- Front wall and top of the equipment cabinet on a welding cart.
- Datum: x rearward from the cabinet's front plane, y from the centre line, z up from the deck. The cabinet is 630 mm wide, 635 long and 539 high.
- A robot's shoulder passes less than 8 mm ahead of the front plane.
- Side panels, flush outside at y ±315, start at x 45.5 and end under the top.
- Two 40 mm square posts fill the rear corners and rise through the top. A 40 mm rail joins them under its rear edge.
- A wire feeder (10 kg, plus an 18 kg spool over its rear feet) stands on M6 screws at x/y 277/-161, 286/11, 566/-176 and 575/-4.
- Cable grommet for a 50 mm hole: y 75, z 60. Stop button box: two M4 screws at y -247 ±18, z 472.
- 300 a year.

One 1.9 mm DC01 sheet makes both faces. It is laser cut with all its holes and bent over the front edge with a 2 mm inside radius, so no seam faces the robot and no part of the hood stands ahead of the front plane.

The front wall turns back 45 mm at each side. These returns stiffen it and end 0.5 mm before the side panels, a gap for the weld. Where the bends would meet at the top corners, 4.9 mm reliefs keep the sheet from tearing.

The rear corners are cut out 41 x 41 mm round the posts, and the rear edge lies on the rail. Cut-outs of 40 mm would leave 550 mm of sheet with no play in the 550 mm between the posts. These leave 548 mm, so 1 mm at each post for the weld to close. The feeder's rear feet stand only 20 to 29 mm ahead of that rail, so it takes most of the spool's weight rather than the thin sheet.

Holes are 6.6 mm for the feeder, 4.5 mm for the stop box and 50 mm for the grommet. The top has no holes but the feeder's, which its screws fill: the robot's mains-fed controller lies below, and spatter and wire ends would drop through an open one. The hood is welded in and powder coated.

The part in build123d (millimetres):

```python
"""Cabinet hood. Front wall with two returns, and the top, from one sheet. x starts 205 mm ahead of the cabinet's front plane."""

from build123d import *

CLEAR = {2.5: 2.9, 3: 3.4, 4: 4.5, 5: 5.5, 6: 6.6, 8: 9}
CART_W = 630
CAB_FRONT, CAB_BACK, CAB_H, CAB_RETURN = 205, 840, 539, 45
DECK_T = 4.76
SHEET_T = 1.9
PAD_T = 9.53
BEND_R = 2
RAIL_H = 50
CASTOR_H = 98
DECK_Z = CASTOR_H + PAD_T + RAIL_H + DECK_T
CAB_TOP = DECK_Z + CAB_H
FRONT_PORT, PORT_D = (75, 60), 50
POST = 40
POST_GAP = 1  # at each post, for the weld to close
STOP_AT = (-247, 472)
STOP_HOLES = 36
FEEDER_AT, FEEDER_YAW = (406, -175), -3
FEEDER_W = 208
FEEDER_FEET = [(x, y) for x in (75, 365) for y in (18, FEEDER_W - 18)]
UP = (Align.CENTER, Align.CENTER, Align.MIN)


def rounded(points):
    """A polygon of (x, y) corners, or (x, y, radius) where they are round."""
    with BuildSketch() as shape:
        Polygon(*[p[:2] for p in points], align=None)
        for x, y, radius in (p for p in points if len(p) == 3):
            fillet(shape.vertices().sort_by_distance((x, y))[0], radius)
    return shape.sketch


def bent(points, t):
    """Section of bent sheet. It lies left of the path and turns left at each (x, y, inside radius)."""
    path = [Vector(p[:2]) for p in points]
    normals = [(b - a).normalized().rotate(Axis.Z, 90) for a, b in zip(path, path[1:])]
    inner = [p + (m + n) * (t / (1 + m.dot(n))) for p, m, n in zip(path, normals[:1] + normals, normals + normals[-1:])]
    return rounded([(*p[:2], *(r + t for r in p[2:])) for p in points] + [(q.X, q.Y, *p[2:]) for p, q in zip(points, inner)][::-1])


def radial(angle, r, z):
    """A place at radius r and height z, its own z pointing away from the z axis: on the front wall, into the cabinet."""
    return Rot(0, 0, angle) * Pos(r, 0, z) * Rot(0, 90, 0)


HALF_W = CART_W / 2
FEEDER = Pos(*FEEDER_AT, CAB_TOP) * Rot(0, 0, FEEDER_YAW)

relief = BEND_R + SHEET_T + 1
with BuildPart() as hood:
    with BuildSketch(Plane.XZ):
        add(bent([(CAB_BACK, CAB_H), (CAB_FRONT, CAB_H, BEND_R), (CAB_FRONT, 0)], SHEET_T))
    extrude(amount=HALF_W, both=True)
    with Locations([(CAB_FRONT, y, 0) for y in (-HALF_W, HALF_W)]):
        Box(2 * relief, 2 * relief, CAB_H, align=UP, mode=Mode.SUBTRACT)
    extrude(bent([(CAB_FRONT + CAB_RETURN, HALF_W), (CAB_FRONT, HALF_W, BEND_R), (CAB_FRONT, -HALF_W, BEND_R), (CAB_FRONT + CAB_RETURN, -HALF_W)], SHEET_T), CAB_H - relief)
    with Locations([(CAB_BACK, y, CAB_H) for y in (-HALF_W, HALF_W)]):  # round the posts
        Box(2 * (POST + POST_GAP), 2 * (POST + POST_GAP), POST, mode=Mode.SUBTRACT)
    with Locations([Pos(0, 0, -DECK_Z) * FEEDER * Pos(*p) for p in FEEDER_FEET]):
        Hole(CLEAR[6] / 2, SHEET_T)
    with Locations(Pos(0, FRONT_PORT[0]) * radial(0, CAB_FRONT, FRONT_PORT[1])):
        Hole(PORT_D / 2, SHEET_T)
    with Locations(Pos(0, STOP_AT[0]) * radial(0, CAB_FRONT, STOP_AT[1])), GridLocations(0, STOP_HOLES, 1, 2):
        Hole(CLEAR[4] / 2, SHEET_T)

result = hood.part
```
